- Job: cuts plastic pipe up to 26.7 mm in a hand-squeezed cutter, and can be renewed by the owner.
- Datum: pivot axis at (0, 0); the pipe lies toward −X and is cut toward −Y. Sizes in mm.
- Holder: a slit 1.6 wide, with a roof at Y 11 that takes the thrust from X −12 back. Its front edge is near X −17, and its pocket has room for a rounded rear corner up to X 14.
- Pivot pin, 5.95, passes through but must not locate the blade.
- Two M3 clamp screws at (−11.3, 2.7) and (10.8, 0).
- The cutting edge must lie at Y −11.
- The pipe bears on the edge between about X −25 and −55; the edge then sinks into a slot 2.6 wide.
- Load: 900 N at X −40.
- Wet use, often put away damp.
- 50,000 a year, plus any spares.

Hardened 420 stainless steel keeps an edge and stands damp storage. Strip 1.5 mm thick fits the slit with 0.1 mm to spare and is quick to pierce and blank.

The hole pattern is mirrored at the other end, with the two large holes 47.5 mm apart, so the blade turns end for end. The length that cut pipe then sits in the holder or just ahead of it, and an unused length takes over. The pin's hole is 6.4 mm, so only the screws and the roof locate the blade.

Each face has a 7 mm bevel at about 4.5 degrees, ground after hardening, which ends 0.8 mm short of the large holes. A 40 degree honed tip makes the edge less fragile than the thin bevel alone. The back corners have a 7 mm radius to suit the pocket. Where the roof begins, the load gives 900 × 28 / 82 mm³ = 310 MPa, low for hardened steel.

The model, in OpenSCAD:

```openscad
// Blade. Both ends have the same holes, so that it can be turned end for end.

$fn = 96;
eps = 0.01;

BLADE_T = 1.5;
BLADE_H = 22;
BLADE_CORNER_R = 7;
EDGE_CORNER_R = 0.8;
HOLE_SPAN = 47.5;
BLADE_END = 16;
END_RAKE = 7;
BLADE_HOLE_D = 6.4;
SCREW_HOLE_D = 3.2;
SCREWS = [[-11.3, 2.7], [10.8, 0]];
BEVEL_W = 7;
LAND = 0.4;
HONE_ANGLE = 20;

BLADE_TOE = BLADE_END - BLADE_H * tan(END_RAKE);
BLADE_OUTLINE = [[-HOLE_SPAN - BLADE_END, -BLADE_H / 2], [BLADE_END, -BLADE_H / 2],
                 [BLADE_TOE, BLADE_H / 2], [-HOLE_SPAN - BLADE_TOE, BLADE_H / 2]];
BLADE_HOLES = [[0, 0, BLADE_HOLE_D], for (s = SCREWS) [s.x, s.y, SCREW_HOLE_D]];
BEVEL_ANGLE = atan2((BLADE_T - LAND) / 2, BEVEL_W);

// The honed edge meets the bevel at hone_w from the cutting edge
bevel = tan(BEVEL_ANGLE);
hone = tan(HONE_ANGLE);
hone_w = LAND / 2 / (hone - bevel);
bevel_top = LAND / 2 + (BEVEL_W + 1) * bevel;
waste = [[-1, -hone], [hone_w, hone_w * hone], [BEVEL_W + 1, bevel_top], [-1, bevel_top]];

module rounded_outline(r) {
    offset(r = r) offset(delta = -r) polygon(BLADE_OUTLINE);
}

// Large corners at the back, small ones at the cutting edge
module blade_profile() {
    hull() {
        rounded_outline(BLADE_CORNER_R);
        intersection() {
            rounded_outline(EDGE_CORNER_R);
            translate([-HOLE_SPAN - BLADE_END - 1, -BLADE_H / 2 - 1])
                square([HOLE_SPAN + 2 * BLADE_END + 2, BLADE_H / 2 + 1]);
        }
    }
}

module blade() {
    difference() {
        linear_extrude(BLADE_T, center = true) blade_profile();

        for (h = BLADE_HOLES, at = [h.x, -HOLE_SPAN - h.x])
            translate([at, h.y, 0])
                cylinder(d = h.z, h = BLADE_T + 2 * eps, center = true);

        // Bevel and honed edge, on both sides
        rotate([90, 0, 90])
            linear_extrude(4 * HOLE_SPAN, center = true)
                translate([-BLADE_H / 2, 0])
                    for (side = [1, -1])
                        polygon([for (p = waste) [p.x, side * p.y]]);
    }
}

blade();
```
